Design the link that joins two square-set joints in a robot's elbow, where their axes meet at the datum. Along y, it slides over a driven rim 132 mm in diameter, from y = 99 to 117, and is held by twelve radial M5 screws at y = 107.5; a 5 mm pin through the link at y = 103, on the -x side, enters a slot in the rim. The fixed housing ends at y = 125, and a foam wiper on it seals against the link's end face at y = 119. Along z, it houses a drive unit with a 102 mm flange, 17 mm deep from the face at z = 205, with twelve M4 screws and a 3 mm dowel on a 94 mm circle, the dowel midway between +x and -y. Behind that the unit is 85 mm across and reaches back to z = 51. Its circuit board sheds 6 W through a soft pad 28 mm wide, 9 mm long and 3.5 mm thick, centred at y = -16 and squeezed to 3 mm against the link at z = 66.4. A 5 mm harness passes from joint to joint. Peak torque is 484 Nm about y and 216 Nm about z. Make 300 a year, for IP54 and 45 °C.

Two round barrels meeting at a right angle, hollow for a drive unit and a harness, suit a sand casting in A356 with one core. At 300 a year a pattern is enough.

The walls are about 5 mm. Bending the main barrel with 484 Nm gives 484000 / (π × 62² × 4.9) = 8 MPa, so casting thickness governs, not strength. Where the barrels meet, the outside has an 18 mm blend. A sharp inner corner would leave a thick lump there that freezes last, so the core has an 18 mm radius too.

A lug reaches from the wall opposite the rim to the pad and takes the board's heat into the casting. The two ends are machined: a 132.04 mm bore that the radial screws clamp on the rim, and a stepped seat of 102.04 and 86 mm for the drive unit. The lug's foot must be milled too: as cast it can lie about 1 mm out, and the pad, 3.5 mm thick in a 3 mm gap, has only 0.5 mm to spare. So the foot is cast 2 mm proud, and a long cutter through the seat takes it down to z = 66.4. A shallow step outside the collar lets a band cover the screws.

The model, in build123d:

```python
"""Elbow link."""

import math
from collections import namedtuple
from dataclasses import dataclass
from functools import cache
from build123d import *

STAND_H = 280  # floor to mounting face
SHOULDER_H = 344
UPPER_ARM = 845
SIDE_OFFSET = 10
Q1, Q2, Q3 = -44, 13, 65
J3_Y = 135
J4_Z = 205
BASE = Pos(0, 0, STAND_H)
SHOULDER = BASE * Pos(0, 0, SHOULDER_H) * Rot(0, 0, Q1 - 90)  # x ahead, y along the shoulder's pitch axis
ARM = SHOULDER * Rot(0, Q2, 0)
ELBOW = ARM * Pos(0, 0, UPPER_ARM)
FORE = ELBOW * Pos(0, SIDE_OFFSET, 0) * Rot(0, Q3, 0)
FLIP, TO_Y, FROM_Y = Rot(180, 0, 0), Rot(-90, 0, 0), Rot(90, 0, 0)
PITCHES = {3: 0.5, 4: 0.7, 5: 0.8, 6: 1, 8: 1.25, 10: 1.5, 12: 1.75, 16: 2, 20: 1.5}
CLEAR = {3: 3.4, 4: 4.5, 5: 5.5, 6: 6.6, 8: 9, 12: 13.5}
LENGTHS = (6, 8, 10, 12, 16, 20, 25, 30, 35, 40, 45, 50, 55, 60, 65, 70, 80, 90, 100)
SLIP = 0.04
CLOSE = 0.02
LEAD = -0.5  # a negative corner size is a chamfer
SINK, CONE = 0.4, 2.24  # countersunk heads lie this far under a round seat, and are 2.24 d across
Holes = namedtuple("Holes", "pcd count start z d depth thread way", defaults=(0, 1))
Radials = namedtuple("Radials", "r count start z d depth thread sink", defaults=(0, 0))
Slot = namedtuple("Slot", "angle inner outer width z depth way", defaults=(1,))
Screw = namedtuple("Screw", "d length grip")
Pin = namedtuple("Pin", "d length proud")


def screw_for(d, grip, hold=1.5):
    """The shortest stock screw that passes grip and holds by hold x d."""
    return Screw(d, next(n for n in LENGTHS if n >= grip + hold * d), grip)


def tapped(pcd, count, start, z, screw, way=1):
    """Blind holes for that screw, with the tap's run-out and room under it."""
    thread = math.ceil(screw.length - screw.grip + 1.5 * PITCHES[screw.d])
    return Holes(pcd, count, start, z, screw.d, thread + math.ceil(2 * PITCHES[screw.d]), thread, way)


def angles(row):
    return [row.start + 360 * k / row.count for k in range(row.count)]


def spots(holes, z=None, way=None):
    """Where the holes enter, each with its z out of the metal."""
    turn = FLIP if (way or holes.way) < 0 else Location()
    return [Rot(0, 0, a) * Pos(holes.pcd / 2, 0, holes.z if z is None else z) * turn for a in angles(holes)]


def mouths(row, under=0):
    return [Rot(0, 0, a) * Pos(row.r - under, 0, row.z) * Rot(0, 90, 0) for a in angles(row)]


PLATE_T = 13
PILOT = 2
RING_T = 4
BOARD_T = 1.6
PROUD = 2
INLET_LEAD = 315
MOTOR_LEAD = 135
PIN_ANGLE = 180
RING_COUNT = 12
TUBE_SEAL, DISC_HUB = (2, 3.5, 0.1), 5  # section and grip of the seal between rotor and output tube; length of the brake disc's hub
SIGNAL_D = 3
HUB_KEY, KEY_SLOT = Pin(2, 6, 2.7), 3.5  # the pin in the encoder hub, and the depth of its slot in the rotor shaft's end
O_RING_ROOM = (1.4, 0.75)  # width and depth of an O-ring's recess, in cords: squeezed by 25%, filled to 75%
HEAT_GAP = 3
Plug = namedtuple("Plug", "name what width t length nose cores")
POWER_PLUG = Plug("Power", "Mega-Fit 2 x 2, 23 A a contact", 12, 13, 14, 10, 6)
SIGNAL_PLUG = Plug("Signal", "Micro-Fit 2 x 3, 5 A a contact", 12.6, 7.4, 8, 6.5, SIGNAL_D)
WRIST_PLUG = Plug("Wrist", "Micro-Fit 2 x 6, 8.5 A a contact", 21.6, 7.4, 8, 6.5, 3.5)
Header = namedtuple("Header", "plug flat length pegs")
FLAT_POWER, FLAT_SIGNAL = Header(POWER_PLUG, True, 23, ((0, -8.6),)), Header(SIGNAL_PLUG, True, 12.5, ((0, -4.6),))
UPRIGHT_POWER, UPRIGHT_SIGNAL, UPRIGHT_WRIST = Header(POWER_PLUG, False, 14.8, ((-8.08, 3.15), (8.08, 3.15))), Header(SIGNAL_PLUG, False, 9.9, ()), Header(WRIST_PLUG, False, 9.9, ())
Port = namedtuple("Port", "header u v")  # the latch of an upright one faces away from the u axis
Board = namedtuple("Board", "name d hole pcd motor_ring output_ring tracks heads standoff brake_r terminals phase_d notches sensor thermistor bush bridge inlet outlet")
LARGE_BOARD = Board("Large", 109, 42, 100, 80, 58, (36, 26), (270, 270), 30, 49, (-44, 12.4), 3, ((180, 14, 4),), (115, 26), (152, 49), (7.5, 9), (-38.5, -26.5, 35),
                    (Port(FLAT_POWER, 44.5, 22.5), Port(FLAT_SIGNAL, 51, 8)), (Port(FLAT_POWER, 44.5, -22.5), Port(FLAT_SIGNAL, 51, -8)))
ELBOW_BOARD = LARGE_BOARD._replace(name="Elbow", inlet=(Port(UPRIGHT_POWER, 12, 32), Port(UPRIGHT_SIGNAL, 34, -8)), outlet=(Port(UPRIGHT_WRIST, 19, -31),))
SMALL_BOARD = Board("Small", 70, 16, 62, 50, 36, (22, 15), (0, 0), 25, 31, (-26, 10.4), 1.8, ((180, 9, 3.5), (0, 9, 3.5)), (0, 13), (95, 24), (5, 6), (-20.5, -11.5, 28),
                    (Port(UPRIGHT_WRIST, 7.5, 13.5),), (Port(UPRIGHT_WRIST, 7.5, -13.5),))


@dataclass(frozen=True)
class Drive:
    """One size of joint. z runs toward the output, from the housing's face."""

    size: int  # of the strain-wave gear
    skin: float  # radius of the links at the gap
    gap: float
    band_t: float
    m: int  # screws of the bearing, the case and the rim
    cross: tuple  # crossed-roller bearing: bore, outside, width, roller circle
    circles: tuple  # bolt circles: outer ring, inner ring, circular spline, flexspline, brake
    flange_t: float
    hub_t: float
    gear: tuple  # outside, length, width of the teeth, cup
    boss: tuple  # flexspline boss: diameter, thickness, screw, count
    tube: tuple  # outside, bore
    shaft: tuple  # journal, bore, bearing outside, seal outside
    circlip: tuple  # DIN 471: groove, thickness, outside
    stator: tuple  # outside, bore, stack, room
    motor: tuple  # continuous and peak N m, watts
    rear_t: float
    brake_d: float
    sensor: tuple  # outside, rim from, rim to, web, rim width
    board: Board
    spokes: tuple  # of the sensor: count, and the holes between them
    registers: tuple  # the gear case's spigot in the crossed-roller bearing, and the hub's in the flexspline
    tail: tuple  # the output tube's ball bearing: outside, width, number
    keep: tuple  # screws that hold the bearing to the gear case: size, length, counterbore
    pins: tuple  # dowels: casting to gear case, hub to sensor, link to sensor
    cord: float  # of the three O-rings that close the grease room

    def __post_init__(s):
        z = vars(s)
        z["z_cross"] = PROUD - s.cross[2]
        z["z_seat"] = s.z_cross - s.flange_t
        z["z_hub"] = s.z_cross - s.hub_t
        z["z_front"] = s.z_hub - s.gear[1]
        z["z_spline"] = s.z_front + s.gear[2]
        z["z_groove"] = s.z_spline + s.circlip[1] + 0.1
        z["z_nose"] = s.z_groove + TUBE_SEAL[1] + 2
        z["z_motor"] = s.z_front - PLATE_T
        z["z_stack"] = s.z_motor - (s.stator[3] - s.stator[2]) / 2
        z["z_rear"] = s.z_motor - s.stator[3]
        z["z_brake"] = s.z_rear - s.rear_t
        z["z_board"] = s.z_brake - s.board.standoff
        z["z_output_ring"] = s.z_board + 5 + RING_T
        z["z_motor_ring"] = s.z_output_ring + 1 + RING_T
        z["z_web"] = s.sensor[1] + s.sensor[3]
        z["z_pilot"] = s.z_cross + s.cross[2] / 2
        z["z_radial"] = max(s.z_web + s.m / 2 + 1, s.gap + 5.5)
        z["brake_l"] = s.z_brake - s.z_motor_ring - 1
        z["hub_d"] = math.ceil(s.circles[1] + 2.2 * s.m)
        z["rim_bore"] = s.sensor[0] - 2 * s.sensor[4]
        z["case_bore"] = s.gear[3] + 4
        z["band_w"] = s.sensor[2] - s.gap + 1
        z["band_r"] = s.skin - s.band_t
        z["lead_r"] = (s.stator[0] - s.board.bush[1]) / 2 - 1
        z["z_parts"] = s.z_board - BOARD_T
        z["z_tail"] = s.z_motor_ring - RING_T
        z["z_disc"] = s.z_brake - DISC_HUB
        z["z_end"] = s.z_tail + s.tail[1] + 1.5
        z["z_spigot"] = s.z_hub - s.boss[1] + 0.5
        z["flats"] = s.shaft[0] - 4  # across the two flats that drive the wave generator and the brake disc
        z["wiper_r"] = s.band_r - 0.5
        z["o_ring_w"], z["o_ring_h"] = (s.cord * share for share in O_RING_ROOM)
        first = 180 / RING_COUNT
        z["ring_screw"] = screw_for(s.m, s.cross[2] + s.flange_t)
        z["hub_screw"] = screw_for(s.m, s.z_web - s.z_cross, 1)
        z["flex_screw"] = screw_for(s.boss[2], s.boss[1], 1.2)
        z["tie_screw"] = screw_for(s.m, s.z_spline - s.z_brake)
        z["brake_screw"] = screw_for(3, s.brake_l - 4)
        z["rim_screw"] = screw_for(s.m, s.band_r - SINK - s.sensor[0] / 2, 1.2)
        z["ring_holes"] = tapped(s.circles[0], RING_COUNT, first, s.z_seat, s.ring_screw)
        z["hub_holes"] = Holes(s.circles[1], RING_COUNT, first, s.z_hub, s.m, s.hub_t, s.hub_t, -1)
        z["flex_holes"] = Holes(s.circles[3], s.boss[3], 180 / s.boss[3], s.z_hub, s.boss[2], s.z_pilot - s.z_hub, s.z_pilot - s.z_hub, -1)
        z["tie_holes"] = tapped(s.circles[2], RING_COUNT, first, s.z_spline, s.tie_screw, -1)
        z["brake_holes"] = tapped(s.circles[4], 3, 75, s.z_brake, s.brake_screw, -1)
        z["post_holes"] = tapped(s.board.pcd, 4, 0, s.z_brake, Screw(3, 5, 0), -1)
        z["lead_hole"] = Holes(2 * s.lead_r, 1, MOTOR_LEAD, s.z_brake, s.board.bush[1], s.rear_t + PILOT, 0, -1)
        z["web_holes"] = Holes((s.hub_d + s.rim_bore) / 2, s.spokes[0], 180 / s.spokes[0], s.z_web, s.spokes[1], s.sensor[3])
        z["keep_screw"] = Screw(*s.keep[:2], s.cross[2] - s.keep[2])
        z["keep_holes"] = Holes(s.circles[0], 3, 30, s.z_cross, s.keep[0], s.flange_t, s.flange_t)
        seat_pin, hub_pin, rim_pin = s.pins
        z["seat_dowel"] = Holes(s.circles[0], 1, PIN_ANGLE, s.z_seat, seat_pin.d - CLOSE, seat_pin.length - seat_pin.proud)
        z["case_dowel"] = s.seat_dowel._replace(z=s.z_cross, d=seat_pin.d + CLOSE, depth=s.flange_t)
        z["hub_dowel"] = Holes(s.circles[1], 1, PIN_ANGLE, s.z_hub, hub_pin.d - CLOSE, s.hub_t, 0, -1)
        z["sensor_dowel"] = s.hub_dowel._replace(z=s.z_web, d=hub_pin.d + CLOSE, depth=s.z_web - PROUD, way=1)
        z["rim_dowel"] = Radials(s.band_r, 1, PIN_ANGLE, s.sensor[2] - rim_pin.d / 2 - 1.5, rim_pin.d - CLOSE, s.band_r - s.sensor[0] / 2 + 1)
        z["rim_slot"] = Slot(PIN_ANGLE, s.rim_bore / 2, s.sensor[0] / 2, rim_pin.d + CLOSE, s.sensor[2], rim_pin.d + 2)
        z["key_hole"] = Radials(s.shaft[0] / 2 + 2.5, 1, PIN_ANGLE, s.z_end + 2, HUB_KEY.d - CLOSE, 3.5)
        z["key_slot"] = Slot(PIN_ANGLE, s.shaft[1] / 2, s.shaft[0] / 2, HUB_KEY.d + CLOSE, s.z_end, KEY_SLOT, -1)
        z["rim_holes"] = Radials(s.sensor[0] / 2, RING_COUNT, first, s.z_radial, s.m, s.sensor[4], s.sensor[4])


D32 = Drive(32, 73, 6, 1.5, 5, (64, 132, 18, 100), (121, 78, 100, 42, 61), 7, 8, (110, 44, 14, 82), (54, 5, 6, 12), (30, 26), (40, 32, 52, 47), (36, 1.75, 44), (85, 55, 26, 38), (2.6, 5.2, 700), 11, 68, (132, 8, 26, 6, 11), ELBOW_BOARD,
            (28, 9.5), (110, 33), (37, 4, 6706), (4, 20, 4), (Pin(5, 14, 6), Pin(5, 35, 12), Pin(5, 10, 5)), 1)
D25 = Drive(25, 56, 5, 1, 4, (44, 102, 15, 74), (94, 56, 75, 31, 49), 4, 7, (85, 37, 12, 63), (42, 4, 5, 10), (20, 16), (30, 22, 42, 37), (26.6, 1.5, 33), (66, 43, 18, 28), (1.07, 2.4, 400), 11, 55, (102, 7, 21, 6, 9), SMALL_BOARD,
            (24, 8.5), (84, 23), (27, 4, 6704), (3, 16, 2.5), (Pin(3, 10, 3.5), Pin(3, 30, 11), Pin(3, 8, 4.5)), 0.8)
Axle = namedtuple("Axle", "name drive on moves fixed out ratio angle limit speed bears way", defaults=(1,))
CLOCK = 90 - INLET_LEAD
FACING = Rot(0, 0, CLOCK)
J4 = Axle("J4", D25, "elbow", "forearm", FORE * Pos(0, 0, J4_Z) * FACING, FORE * Pos(0, 0, J4_Z), 120, 0, 360, 180, (140, 217))


def on_board(a, u=0, v=0, height=0):
    """A place over the parts' face of a joint's board, with z away from that face."""
    return a.fixed * Rot(0, 0, INLET_LEAD) * Pos(u, v, a.drive.z_parts - height) * FLIP


THIN_WALL = 5
STOCK = 2.5
PRINT = 40
OVER = 8  # the skins run this far past their machined faces
LUG_SETBACK, LUG_ARM = 1.5, (10, 18)
End = namedtuple("End", "frame reach bores step holes radials dowel", defaults=((), None, (), None, None))


def seat(frame, s, clock=CLOCK, skin=None):
    """The end that a drive core is screwed into."""
    holes = tuple(h._replace(start=(h.start + clock) % (360 / h.count)) for h in (s.ring_holes, s.seat_dowel))
    return End(frame, (s.cross[1] / 2 - STOCK, skin or s.skin), ((s.cross[1] + SLIP, -s.z_seat), (s.gear[0] + 1, 2 - s.z_spline)), None, holes)


def collar(frame, s):
    """The end that slides over a sensor's rim; frame is the drive's. It fits so closely that its screws clamp it on the rim.
    Its dowel is pressed in under the band and enters a slot in the rim, so that the face on which the wiper runs is unbroken."""
    row = s.rim_holes._replace(r=s.band_r, z=s.gap - s.z_radial, d=CLEAR[s.m], depth=s.band_r - s.sensor[0] / 2 + 1, thread=0, sink=CONE * s.m + 2 * SINK)
    dowel = s.rim_dowel._replace(z=s.gap - s.rim_dowel.z)
    return End(frame * Pos(0, 0, s.gap) * FLIP, (s.sensor[0] / 2 - 3, s.skin + 2), ((s.sensor[0] + (SLIP if s.board is not SMALL_BOARD else CLOSE), s.sensor[2] - s.gap),), (2 * s.band_r, s.band_w), (), row, dowel)


def seat_room(s, at, way, inner):
    """The core behind a seat at that coordinate, from its print inward."""
    wide, narrow, back = s.cross[1] / 2 - STOCK, s.gear[0] / 2 - 2, s.z_seat - s.ring_holes.depth - 3
    points = [(0, PRINT + 3), (wide, PRINT), (wide, s.z_seat + 4, 3), (narrow, s.z_seat + 2.5, 1), (narrow, back, 3), (inner, back - (inner - narrow) / 2, 4)]
    return [(r, at + way * z, *corner) for r, z, *corner in points]


def collar_room(s, at, way, inner):
    r = s.sensor[0] / 2 - 3
    points = [(0, s.gap - PRINT - 3), (r, s.gap - PRINT), (r, s.sensor[2] + 3, 8), (inner, s.sensor[2] + 14, 8)]
    return [(r, at + way * z, *corner) for r, z, *corner in points]


BASE_R = 97
LINK_R, LINK_Y = 70, J3_Y - SIDE_OFFSET
LINK_CROTCH_R = 18  # inside, where barrel and branch meet: it cores out the heavy place under the outer blend
LINK_SKIN = [(0, -LINK_R), (LINK_R + 5, -LINK_R, LINK_R - 2), (D25.skin - 0.5, J4_Z + OVER), (0, J4_Z + OVER)]
LINK_BRANCH = [(0, 0), (60, 0), (D32.skin, 92, 150), (D32.skin, LINK_Y), (0, LINK_Y)]
LINK_ROOM = [*seat_room(D25, J4_Z, 1, 53.5), (LINK_R + 5 - THIN_WALL, THIN_WALL - LINK_R, LINK_R - 2 - THIN_WALL), (0, THIN_WALL - LINK_R)]
LINK_BRANCH_ROOM = [*collar_room(D32, LINK_Y, -1, 66), (54, 0), (0, 0)]
LINK_ENDS = [collar(Pos(0, LINK_Y, 0) * FROM_Y, D32), seat(Pos(0, 0, J4_Z), D25)]
DOWN = (Align.CENTER, Align.CENTER, Align.MAX)


def corners(points):
    """A closed path through (x, y, corner): a positive corner is a radius, a negative one a chamfer. Gives (x, y, radius of the arc that ends there, positive to the left)."""
    path = []
    for before, here, after in zip([points[-1], *points], points, [*points[1:], points[0]]):
        p, size = Vector(*here[:2]), here[2] if len(here) > 2 else 0
        if not size:
            path.append((p.X, p.Y, 0))
            continue
        a, b = (Vector(*before[:2]) - p).normalized(), (Vector(*after[:2]) - p).normalized()
        back = size / math.tan(math.acos(a.dot(b)) / 2) if size > 0 else -size
        start, end = p + a * back, p + b * back
        path += [(start.X, start.Y, 0), (end.X, end.Y, math.copysign(size, -a.cross(b).Z) if size > 0 else 0)]
    return path


def outline(points, plane=Plane.XY):
    path = corners(points)
    with BuildSketch(plane) as sketch:
        with BuildLine():
            for a, b in zip([path[-1], *path], path):
                if b[2]:
                    RadiusArc(a[:2], b[:2], -b[2])
                else:
                    Line(a[:2], b[:2])
        make_face()
    return sketch.sketch


def turned(points, mode=Mode.ADD, frame=Location()):
    """Revolves (radius, z, corner) about the frame's z."""
    revolve(frame * outline(points, Plane.YZ), Axis.Z.located(frame), mode=mode)


def drill(places, d, depth, thread=0):
    """Holes that run down from each place; a tapped one is plain at its major diameter."""
    with Locations(*places):
        Cylinder(d / 2, thread or depth, align=DOWN, mode=Mode.SUBTRACT)
        if 0 < thread < depth:
            Cylinder((d - PITCHES[d]) / 2, depth, align=DOWN, mode=Mode.SUBTRACT)


def drill_circle(holes, frame=Location()):
    drill([frame * p for p in spots(holes)], holes.d, holes.depth, holes.thread)


def drill_radials(row, frame=Location()):
    with Locations(*[frame * p * Pos(0, 0, 1) for p in mouths(row)]):
        if row.sink:
            Cone(0, row.sink / 2 + 1, row.sink / 2 + 1, align=DOWN, mode=Mode.SUBTRACT)
        Cylinder(row.d / 2, row.depth + 2, align=DOWN, mode=Mode.SUBTRACT)


def machine(end):
    """Faces an end of a casting, bores it, steps its outside and drills it."""
    outer, points, z = end.reach[1] + 20, [], 0
    for d, depth in end.bores:
        points += [(d / 2, z, LEAD if z == 0 else 0), (d / 2, -depth)]
        z = -depth
    inside = [(0, z), *points[::-1]]
    outside = [(end.step[0] / 2, 0, LEAD), (end.step[0] / 2, -end.step[1]), (outer, -end.step[1])] if end.step else [(outer, 0)]
    turned([*inside, *outside, (outer, 80), (0, 80)], Mode.SUBTRACT, end.frame)
    for holes in end.holes:
        drill_circle(holes, end.frame)
    for row in filter(None, (end.radials, end.dowel)):
        drill_radials(row, end.frame)


def heat_lug(a, link, straight=False):
    """Leaves the lug for that joint's bridge in the room of its housing; link is the housing's frame. A straight one stands on the wall that the board faces."""
    (start, end, width), (under, top), wall = a.drive.board.bridge, LUG_ARM, -BASE_R
    arm = [(end, BASE_R / 2), (start - 6, BASE_R / 2)] if straight else [(end + 1, top, 4), (wall, top + 2), (wall, under - 1), (start + 1, under, 2)]
    section = outline([(start + LUG_SETBACK, HEAT_GAP, 1), (end, HEAT_GAP, 1), *arm], Plane.XZ)
    extrude(link.inverse() * on_board(a) * section, width / 2, both=True, mode=Mode.SUBTRACT)


@cache
def link_skin():
    with BuildPart() as skin:
        turned(LINK_SKIN)
        turned(LINK_BRANCH, frame=TO_Y)
        fillet(skin.edges(Select.NEW), 18)
    return skin.part


@cache
def link_room():
    with BuildPart() as room:
        turned(LINK_ROOM)
        turned(LINK_BRANCH_ROOM, frame=TO_Y)
        fillet(room.edges(Select.NEW), LINK_CROTCH_R)
        heat_lug(J4, FORE)
        fillet(room.edges(Select.NEW), 3)
    return room.part


def housing(skin, room, ends):
    with BuildPart() as casting:
        add(skin)
        add(room, mode=Mode.SUBTRACT)
        for end in ends:
            machine(end)
    return casting.part


@cache
def make_elbow_link():
    return housing(link_skin(), link_room(), LINK_ENDS)


result = make_elbow_link()
```
